Design the floor of a spraying drone's body; 200 a year. Measure from its centre, with the rear at −y.

- Six hinge blocks at 0°, 60° and so on. Each has M3 threads at radii 155, 175, 195 and 215, 18 mm to both sides, and 3 mm dowels at radius 205 (+18) and 165 (−18). Their face plates begin at radius 222.
- M3 standoffs: six at radius 176 (30°, 90°...), six at radius 101 (0°, 60°...).
- Leg sockets at (±130, 114) and (±130, −132), each with three M3 threads on a 16.5 radius, one of them diagonally inward.
- Board spacers, M3: (±58, −62), (±58, 32), (±66, 48), (±23, 84).
- Six walls, 195 out, with 21 x 2 tabs at ±32.
- Grommets for a 16 mm hole in a 2 mm panel at (±150, −52); 6.35 mm aerial sockets at (±150, 52).
- A filler cap, 87 across, is lifted past the edge at y −250.

Each hinge pulls outward with 1.1 kN. Spray mist; keep it light.

Nearly everything here is a hole in one plane, so I rout the plate from phenolic laminate sheet. It is light, doesn't corrode in spray and needs no tooling.

I make it 2.5 mm thick. The eight M3 screws of a hinge hold its 1.1 kN pull by their grip. If they slip, the two dowels take it: 1,100 / (2 x 3 x 2.5) = 73 MPa on the holes' walls, which this laminate should bear. The dowel holes are reamed to 3.05 mm because they aim the hinges; the screw holes are a loose 3.4 mm.

The outline is a hexagon, 410 mm across its flats. Its corners are cut at radius 221.8, just inside the hinges' face plates. A 5 mm notch at the rear leaves about 6 mm beside the filler cap as it is lifted.

The wall slots are 2.2 mm wide, with a straight part of 21.2 mm, so a square-ended tab fits between the cutter's round ends. The grommets want a 2 mm panel, so I spot-face the upper side by 0.5 mm, 23 mm across.

The part in CadQuery (millimetres):

```python
"""Bottom plate."""

import math
import cadquery as cq

HINGE_R = 230  # centre to the hinges' joint faces
ARMS = range(6)  # 0 points right; 1 and 2 are the front, 4 and 5 the rear
CLEAR = {3: 3.4, 4: 4.5}  # clearance holes by thread
DOWEL_D = 3
SHEET = 2
BELLY_T = 2.5  # the bottom plate carries the legs
EDGE_R, CORNER_R = 205, 221.8  # centre to the long edges, and to the cut corners
REAR_NOTCH = (12, 20, 5)  # half widths at its bottom and mouth, depth
WALL_R = 195
TAB_X, TAB_L, TAB_PLAY = 32, 21, 0.2
POST_R = 176
HATCH_SCREW_R = 101
GROMMETS = [(150, -52), (-150, -52)]
GROMMET_HOLE = 16
GROMMET_PLAY, GROMMET_SEAT = 0.2, 23  # the plate is spot-faced to the grommet's 2 mm
AERIALS = [(150, 52), (-150, 52)]
AERIAL_HOLE = 6.5
BLOCK_SCREW_X = (-15, -35, -55, -75)
BLOCK_SCREW_Y = 18
BLOCK_DOWELS = [(-25, BLOCK_SCREW_Y), (-65, -BLOCK_SCREW_Y)]
PIN_PLAY = 0.05
LEG_X = 130
FRONT_Y = 114
REAR_Y = -132
LEG_AZIMUTH = 45
LEG_SCREW_R, LEG_SCREW_AT = 16.5, (60, 180, 300)
PDB_HOLES = [(x, y) for x in (-58, 58) for y in (-62, 32)]
SPRAY_AT = (0, 66)
SPRAY_HOLES = [(side * x, y) for side in (1, -1) for x, y in ((66, -18), (23, 18))]


def polar(r, degrees):
    return r * math.cos(math.radians(degrees)), r * math.sin(math.radians(degrees))


def swung(point, degrees):
    return polar(math.hypot(*point), math.degrees(math.atan2(point[1], point[0])) + degrees)


BLOCK_HOLES = [swung((HINGE_R + x, y), 60 * k) for k in ARMS for x in BLOCK_SCREW_X for y in (BLOCK_SCREW_Y, -BLOCK_SCREW_Y)]
DOWEL_HOLES = [swung((HINGE_R + x, y), 60 * k) for k in ARMS for x, y in BLOCK_DOWELS]
POSTS = [polar(POST_R, 30 + 60 * k) for k in ARMS]
HATCH_POSTS = [polar(HATCH_SCREW_R, 60 * k) for k in ARMS]
LEGS = [(LEG_X, FRONT_Y, LEG_AZIMUTH), (-LEG_X, FRONT_Y, 180 - LEG_AZIMUTH), (-LEG_X, REAR_Y, 180 + LEG_AZIMUTH), (LEG_X, REAR_Y, -LEG_AZIMUTH)]
LEG_HOLES = [(x + polar(LEG_SCREW_R, a + b)[0], y + polar(LEG_SCREW_R, a + b)[1]) for x, y, a in LEGS for b in LEG_SCREW_AT]
SPACERS = [*PDB_HOLES, *[(SPRAY_AT[0] + x, SPRAY_AT[1] + y) for x, y in SPRAY_HOLES]]
TOP_HOLES = [*BLOCK_HOLES, *POSTS, *HATCH_POSTS]
BOTTOM_HOLES = [*TOP_HOLES, *LEG_HOLES, *SPACERS]


def plate():
    """A hexagon with its corners cut off for the hinges, slots for the walls' tabs and a notch over the filler cap."""
    half = (EDGE_R - CORNER_R * math.cos(math.radians(30))) * 2
    corners = [swung((CORNER_R, y), 60 * k) for k in ARMS for y in (-half, half)]
    narrow, wide, deep = REAR_NOTCH
    corners[10:10] = [(-wide, -EDGE_R), (-narrow, deep - EDGE_R), (narrow, deep - EDGE_R), (wide, -EDGE_R)]
    notch = cq.selectors.BoxSelector((-wide - 1, -EDGE_R - 1, -1), (wide + 1, deep - EDGE_R + 1, BELLY_T + 1))
    body = cq.Workplane("XY").polyline(corners).close().extrude(BELLY_T).edges("|Z").edges(notch).fillet(5)

    slots = (
        cq.Workplane("XY")
        .pushPoints([(WALL_R, TAB_X), (WALL_R, -TAB_X)])
        .slot2D(TAB_L + SHEET + 2 * TAB_PLAY, SHEET + TAB_PLAY, 90)
        .extrude(BELLY_T)
    )
    for k in ARMS:
        body = body.cut(slots.rotate((0, 0, 0), (0, 0, 1), 30 + 60 * k))
    return body


result = (
    plate()
    .faces(">Z")
    .workplane(origin=(0, 0, 0))
    .tag("top")
    .pushPoints(BOTTOM_HOLES)
    .hole(CLEAR[3])
    .workplaneFromTagged("top")
    .pushPoints(GROMMETS)
    .cboreHole(GROMMET_HOLE + GROMMET_PLAY, GROMMET_SEAT, BELLY_T - SHEET)
    .workplaneFromTagged("top")
    .pushPoints(DOWEL_HOLES)
    .hole(DOWEL_D + PIN_PLAY)
    .workplaneFromTagged("top")
    .pushPoints(AERIALS)
    .hole(AERIAL_HOLE)
)
```
